One shaft carries the magnets of a 400 W servo motor, drives the machine and turns the encoder. Datum: mounting face z=0, +z toward the driven end, mm.
- Driven end: 14 h6 to z=30; key 5x5x20, 3 deep, starting 2 from the tip; M5 thread, 8 usable.
- Front bearing 15x35x11, front at z=−2.5, held by a DIN 471 15x1 ring ahead of it.
- Magnets and end rings, bore at least 19.25, from z=−19.5 to −77.5; the magnets need iron behind them.
- Rear bearing 10x22x6, front at z=−89.
- Encoder hub: bore Ø8, 7.5 long from z=−99.8, must slide 0.8 forward; M3 set screw at z=−103.1, in line with the key.
- 245 N across at z=25, 74 N along, 3.82 N m, 5,000 rpm.
- 50,000 a year.

The magnets want iron and the bearings want shoulders, so one solid core does both. It is Ø19.2 from z=−13.5 to −78, and its front end is the front bearing's shoulder. A separate sleeve would add a joint in the torque path. The piece is turned from C45 and its seats are ground between centres. Both centre holes are therefore 60° cones, with mouths of Ø6 in front and Ø3 in the stub; in 90° cones a 60° machine centre would bear on the thread's edge in front and on its own tip in the stub. The stub's also has a pilot hole Ø1.25 to 3 below the end face, 0.4 past the cone's point, which keeps the centre's tip free. The front cone takes the first 1.6 of the M5 thread, down to its Ø4.2 drill. The thread is therefore 10 deep and the drill 13, which leaves 8.4 usable; a thread 9 deep would leave only 7.4.

Diameters fall toward the rear: a 12.5 neck as the rear bearing's shoulder, a 10.01 seat, then a 7.99 stub for the hub. The rear bearing and hub therefore go on from behind. The front seat is 15.01, and the 14 end lets that bearing on from the front.

Bending peaks at the front bearing: 245 × 33 = 8.1 N m, or 24 MPa on 15. The ring groove, Ø14.3, sees about 23 MPa before its notch effect. Both are low for this steel.

The stub ends at z=−106.5, which leaves the hub its 0.8 of travel. A flat 0.5 deep and 6 long takes the set screw, so its burr cannot jam the hub.

CAD program (build123d, mm):

```python
"""Shaft."""

from build123d import *

HUB_FIT = 0.01
PRESS = 0.03
BEARING_PRESS = 0.01
LEAD_IN = 0.4
FRONT_BEARING, FRONT_BEARING_AT = (15, 35, 11), 2.5  # 6202, sealed, clearance C3 for its tight seat
REAR_BEARING, REAR_BEARING_AT = (10, 22, 6), 89  # 6900, sealed, clearance C3; it passes the stator's bore
RETAINER_AT = FRONT_BEARING_AT + FRONT_BEARING[2]
SNAP_GROOVE_D = 14.3
SNAP_GROOVE_W = 1.1
STACK_AT = 22.5
SHAFT_D, SHAFT_OUT, SHOULDER_OUT = 14, 30, 4
KEY_W, KEY_L, KEY_DEPTH, KEY_FROM_TIP = 5, 20, 3, 2
END_THREAD, END_DRILL = 10, 13
END_SINK_D = 6
CORE_D, NECK_D, NECK_AT = 19.2, 12.5, 78  # core and neck are the bearings' shoulders
STUB_D, STUB_END_AT, STUB_FLAT, STUB_FLAT_L, STUB_CENTRE_D = 8, 106.5, 0.5, 6, 3
STUB_PILOT_D, STUB_PILOT_L = 1.25, 3  # keeps the machine centre's tip free; length from the end face
CENTRE_DEPTH = 3 ** 0.5 / 2  # of a 60° cone, for each mm of its mouth
CAGE_WEB = 1
CORE_AT = STACK_AT - CAGE_WEB / 2
UP = (Align.CENTER, Align.CENTER, Align.MIN)
DOWN = (Align.CENTER, Align.CENTER, Align.MAX)


def half_section(*points):
    """A sketch of (radius, z) corners, to revolve about Z."""
    with BuildSketch(Plane.XZ) as section:
        Polygon(*points, align=None)
    return section.sketch


SHAFT_STEPS = [  # diameter, and the station at which it ends
    (SHAFT_D, -SHOULDER_OUT), (FRONT_BEARING[0] + BEARING_PRESS, RETAINER_AT), (CORE_D, NECK_AT),
    (NECK_D, REAR_BEARING_AT), (REAR_BEARING[0] + BEARING_PRESS, REAR_BEARING_AT + REAR_BEARING[2]), (STUB_D - HUB_FIT, STUB_END_AT)]


def shaft_outline():
    """(radius, z) from tip to tail, with a lead-in on every step; z = 0 is the mounting face."""
    points, z = [], SHAFT_OUT
    for d, station in SHAFT_STEPS:
        if d == CORE_D:
            points += [(d / 2 - LEAD_IN, z), (d / 2, z - LEAD_IN), (d / 2, LEAD_IN - station), (d / 2 - LEAD_IN, -station)]
        elif station <= CORE_AT:
            points += [(d / 2 - LEAD_IN, z), (d / 2, z - LEAD_IN), (d / 2, -station)]
        else:
            points += [(d / 2, z), (d / 2, LEAD_IN - station), (d / 2 - LEAD_IN, -station)]
        z = -station
    return points


with BuildPart() as shaft:
    revolve(half_section((0, SHAFT_OUT), *shaft_outline(), (0, -STUB_END_AT)), Axis.Z)
    with BuildSketch(Plane.XY.offset(-FRONT_BEARING_AT)):
        Circle(FRONT_BEARING[0])
        Circle(SNAP_GROOVE_D / 2, mode=Mode.SUBTRACT)
    extrude(amount=SNAP_GROOVE_W, mode=Mode.SUBTRACT)
    with BuildSketch(Plane.YZ.offset(SHAFT_D / 2 - KEY_DEPTH)):
        with Locations((0, SHAFT_OUT - KEY_FROM_TIP - KEY_L / 2)):
            SlotOverall(KEY_L, KEY_W - PRESS, rotation=90)
    extrude(amount=KEY_W, mode=Mode.SUBTRACT)
    with Locations((0, 0, SHAFT_OUT)):
        Cylinder(5 / 2, END_THREAD, align=DOWN, mode=Mode.SUBTRACT)
        Cylinder(4.2 / 2, END_DRILL, align=DOWN, mode=Mode.SUBTRACT)
        Cone(0, END_SINK_D / 2, END_SINK_D * CENTRE_DEPTH, align=DOWN, mode=Mode.SUBTRACT)
    with Locations((0, 0, -STUB_END_AT)):  # centre, and the flat for the hub's screw, in line with the key
        Cone(STUB_CENTRE_D / 2, 0, STUB_CENTRE_D * CENTRE_DEPTH, align=UP, mode=Mode.SUBTRACT)
        Cylinder(STUB_PILOT_D / 2, STUB_PILOT_L, align=UP, mode=Mode.SUBTRACT)
        with Locations((STUB_D / 2 - STUB_FLAT, 0)):
            Box(STUB_D, STUB_D, STUB_FLAT_L, align=(Align.MIN, Align.CENTER, Align.MIN), mode=Mode.SUBTRACT)

result = shaft.part
```
